A 26 g motor controller hangs under the 3 mm plywood equipment floor of a search drone and has to be fitted and removed from outside, with nobody holding a nut inside. Its two M3 screws come up through the floor 52 mm apart, 26 mm either side of the controller's middle, and between them the floor has two openings for plugs, 26 mm long, whose near edges are 12 mm apart; vibration, damp and landing shocks of 5 g are to be expected, and 50 sets a year are needed of whatever receives the screws.

The load is tiny: 26 g at 5 g is 1.3 N. What matters is that the threads stay put while a screw is turned blind from below.

Two loose nuts would each have to be kept from turning. One strip that carries both threads keeps them at 52 mm, and cannot turn once it is fixed to the floor. It is glued on top of the floor, since a loose strip would lift, or swing round with the first screw, as that is started from below. There the screws pull it down and spread their force over the plywood.

The strip is 1.5 mm aluminium, too thin for a good M3 thread. It therefore has two 4.2 mm holes for self-clinching nuts. The laser cuts the outline and the holes are drilled in a jig, since a pressed-in nut needs a true hole.

At 11.5 mm the strip just fits between the plug openings, and leaves 3.6 mm of metal beside each hole. The ends are round, about the screws, which makes it 63.5 mm long.

The model, in build123d:

```python
"""Nut plate. Lies on the floor, so that the cruise controller is screwed on from outside."""

from build123d import *

SIDES = (1, -1)  # toward the strip's two ends, along y
PLATE_THICK = 1.5
ESC_EARS = 26
NUT_HOLES = [(0, way * ESC_EARS) for way in SIDES]
CLINCH_HOLE = 4.2  # for a self-clinching nut M3


def nut_plate_blank():
    with BuildSketch() as outline:
        SlotCenterToCenter(2 * ESC_EARS, 11.5, rotation=90)
    return outline.sketch


with BuildPart() as strip:
    extrude(nut_plate_blank(), amount=PLATE_THICK)
    with Locations(*NUT_HOLES):
        Cylinder(CLINCH_HOLE / 2, 10, mode=Mode.SUBTRACT)

result = strip.part
```
